At each end of a gripper used in washdown, a block carries the seal round the moving jaw and closes the housing; that makes 800 a year. Take the jaw axis at the housing's end face as datum, x outward. The round jaw is 32 mm in diameter, with its outer face at x = 28.5 mm closed and 41.5 mm open. Behind it a slide 28 mm wide, reaching 11.4 mm above and 10.8 mm below the axis, comes out to x = 13.5 mm. The lip seal is 4.4 mm wide and 38 mm outside. The housing is 58 mm wide and its top is 21.2 mm above the axis. It offers M2.5 threads at (±18, 18), M3 at (±18, -14.8) and 4 mm dowel holes at (±22, 11.7). A 34 mm wide cover plate overlaps the top by 10 mm, its underside at 20.6 mm. The O-ring under it, of 1.5 mm cord, lies in a groove 2 mm wide and 1.1 mm deep, which leaves the housing at y = ±10 mm and closes across the block at x = 4 mm. Purge air reaches 0.5 bar; the jaw's guide takes all finger loads.

Nothing here carries the fingers, so 6061-T6 is strong enough. The block is milled and hard anodised, with jaw bore and seal groove cut in one set-up to keep them concentric.

A length of 27.5 mm leaves the closed jaw 1 mm proud. The 32.5 mm bore clears the jaw by 0.25 mm all round. The seal groove, 37.6 mm in diameter and 5 mm wide, lies near the outer end with 1.5 mm of metal outside it, so little of the bore can collect dirt. A pocket 30 x 23.6 mm and 14 mm deep gives the slide 0.5 mm past its furthest point.

The joint face has a horseshoe groove 1.1 mm deep for a 1.5 mm cord. It runs up to meet the groove under the cover plate. Purge pressure pushes the block off with at most about 70 N, shared by four small screws. Two dowels locate it, and 3 mm holes behind them let a punch drive them out.

The model, in build123d:

```python
"""End section. Origin on the jaw axis in the joint face; x runs outward."""

from collections import namedtuple
from build123d import *

Bore = namedtuple("Bore", "d depth")
DOWN = (0, 0, -1)
RIGHT = (1, 0, 0)
LEFT = (-1, 0, 0)
HANGING = (Align.CENTER, Align.CENTER, Align.MAX)
SIDES = (1, -1)
BODY_L, BODY_W, HEIGHT = 100, 58, 93.5
BEVEL = 5  # the housing's long top edges; the narrower block's bevel lies flush with them
EDGE, LEAD = 0.4, 0.3  # broken edges; lead-in of holes and spigots
AXIS_Z = 72.3  # jaw axis
STROKE = 13  # of the piston and of each jaw
FLOOR_Z = 61.5
RAIL_W = 28
RAIL_H = 2 * (AXIS_Z - FLOOR_Z)
JAW_ROOM = 0.5  # to the housing when closed and to the end section when open: only the piston meets a stop
END_L, END_W, END_BOTTOM_Z, END_R = 27.5, 57, 50, 3
END_BORE, END_SINK_EDGE = 32.5, 0.2
POCKET_W, POCKET_H, POCKET_R, POCKET_DEPTH = RAIL_W + 2, RAIL_H + 2, 3, STROKE + 2 * JAW_ROOM  # room for the rails
SEAL_X, SEAL_GROOVE_W, SEAL_GROOVE_D = 21, 5, 37.6
END_SCREW_Y, END_UPPER_Z, END_LOWER_Z = 18, 90.3, 57.5
END_UPPER_SINK, END_LOWER_SINK, END_UPPER_HOLE, END_LOWER_HOLE = Bore(5, 11.3), Bore(6, 12), 2.9, 3.4
END_DOWEL_Y, END_DOWEL_Z, END_DOWEL_SINK = 22, 84, Bore(5, 12)
END_DOWEL_IN, KNOCK_OUT_D = 6.5, 3  # the dowels can be driven out from the end face
PLATE_L = 120
PLATE_W = 34
PLATE_R = 4
PLATE_SEAT, PLATE_PLAY = 0.6, 0.2  # the plate lands on the metal of its recess
SEAT_Z = HEIGHT - PLATE_SEAT
DOWEL_TIGHT = 3.99
REAM_STOCK, REAM_ROOM = 0.2, 0.6  # a reamed hole is drilled so much smaller and deeper
CORD_DEPTH = 1.1
GASKET_GROOVE_W, GASKET_L, GASKET_W, GASKET_R = 2, 108, 20, 3  # centre line of the top gasket, which runs on over the end sections
GASKET_Z = SEAT_Z - CORD_DEPTH
END_GASKET_R, END_GASKET_CORNER, END_GASKET_BEND = 18.2, 8.7, 6  # centre line from the jaw axis, its cut corners and their radius


def on_end(x, y, z):
    return [(x, j * y, z) for j in SIDES]


def hole(spots, out, d, depth, lead=0):
    """Holes that start at spots, on a face that looks toward out."""
    with Locations(*[Plane(spot, z_dir=out) for spot in spots]):
        Cylinder(d / 2, depth, align=HANGING, mode=Mode.SUBTRACT)
        if lead:
            Cone(d / 2, d / 2 + lead, lead, align=HANGING, mode=Mode.SUBTRACT)


def reamed(spots, out, d, depth, lead=LEAD):
    hole(spots, out, round(d - REAM_STOCK, 1), depth + REAM_ROOM)
    hole(spots, out, d, depth, lead)


def band(low, high, width, across=0, mode=Mode.ADD):
    """A rectangle in the current sketch, between two heights."""
    with Locations((across, (low + high) / 2)):
        Rectangle(width, high - low, mode=mode)


def top_gasket_line(z, x=0, grow=0):
    """The area inside the top gasket's centre line, grown all round."""
    with BuildSketch(Plane.XY.offset(z), mode=Mode.PRIVATE) as outline, Locations((x, 0)):
        RectangleRounded(GASKET_L + 2 * grow, GASKET_W + 2 * grow, GASKET_R + grow)
    return outline.sketch


def top_gasket_groove(z, x=0):
    return top_gasket_line(z, x, GASKET_GROOVE_W / 2) - top_gasket_line(z, x, -GASKET_GROOVE_W / 2)


def end_gasket_line(beyond=0):
    """A horseshoe round the jaw axis, whose tips rise at 45 degrees to the floor of the top gasket's groove, or beyond it."""
    r, tip_y, tip_z = END_GASKET_R, GASKET_W / 2 - beyond, GASKET_Z - AXIS_Z + beyond
    half = [(tip_y, tip_z), (r, tip_z + tip_y - r), (r, END_GASKET_CORNER - r), (r - END_GASKET_CORNER, -r)]
    with BuildLine(mode=Mode.PRIVATE) as line:
        FilletPolyline(*half, *[(-y, z) for y, z in reversed(half)], radius=END_GASKET_BEND)
    return line.wire()


def end_outline():
    with BuildSketch(mode=Mode.PRIVATE) as outline:
        band(END_BOTTOM_Z - AXIS_Z, HEIGHT - AXIS_Z, END_W)
        fillet(outline.vertices().group_by(Axis.Y)[0], END_R)
        chamfer(outline.vertices().group_by(Axis.Y)[-1], BEVEL - (BODY_W - END_W) / 2)
    return outline.sketch


END_HOLES = (  # y, height over the jaw axis, counterbore, its broken edge, diameter
    (END_SCREW_Y, END_UPPER_Z - AXIS_Z, END_UPPER_SINK, END_SINK_EDGE, END_UPPER_HOLE),
    (END_SCREW_Y, END_LOWER_Z - AXIS_Z, END_LOWER_SINK, 0, END_LOWER_HOLE),
    (END_DOWEL_Y, END_DOWEL_Z - AXIS_Z, END_DOWEL_SINK, END_SINK_EDGE, KNOCK_OUT_D),
)

gasket_groove = Face(end_gasket_line().offset_2d(GASKET_GROOVE_W / 2))
with BuildPart() as end:
    extrude(Plane.YZ * end_outline(), END_L, dir=RIGHT)
    chamfer(end.faces().sort_by(Axis.X)[-1].edges(), EDGE)

    hole([(END_L, 0, 0)], RIGHT, END_BORE, END_L, lead=LEAD)
    hole([(SEAL_X, 0, 0)], LEFT, SEAL_GROOVE_D, SEAL_GROOVE_W)
    hole([(0, 0, 0)], LEFT, END_BORE, POCKET_DEPTH, lead=LEAD)
    with BuildSketch(Plane.YZ):
        RectangleRounded(POCKET_W, POCKET_H, POCKET_R)
    extrude(amount=POCKET_DEPTH, mode=Mode.SUBTRACT)
    extrude(Plane.YZ * gasket_groove, CORD_DEPTH, dir=RIGHT, mode=Mode.SUBTRACT)
    with BuildSketch(Plane.XY.offset(HEIGHT - AXIS_Z)), Locations((-BODY_L / 2, 0)):
        RectangleRounded(PLATE_L + PLATE_PLAY, PLATE_W + PLATE_PLAY, PLATE_R)
    extrude(amount=-PLATE_SEAT, mode=Mode.SUBTRACT)
    extrude(top_gasket_groove(SEAT_Z - AXIS_Z, -BODY_L / 2), CORD_DEPTH, dir=DOWN, mode=Mode.SUBTRACT)

    for y, z, sink, edge, d in END_HOLES:
        hole(on_end(END_L, y, z), RIGHT, *sink, lead=edge)
        hole(on_end(END_L, y, z), RIGHT, d, END_L)
    reamed(on_end(0, END_DOWEL_Y, END_DOWEL_Z - AXIS_Z), LEFT, DOWEL_TIGHT, END_DOWEL_IN)

result = end.part
```
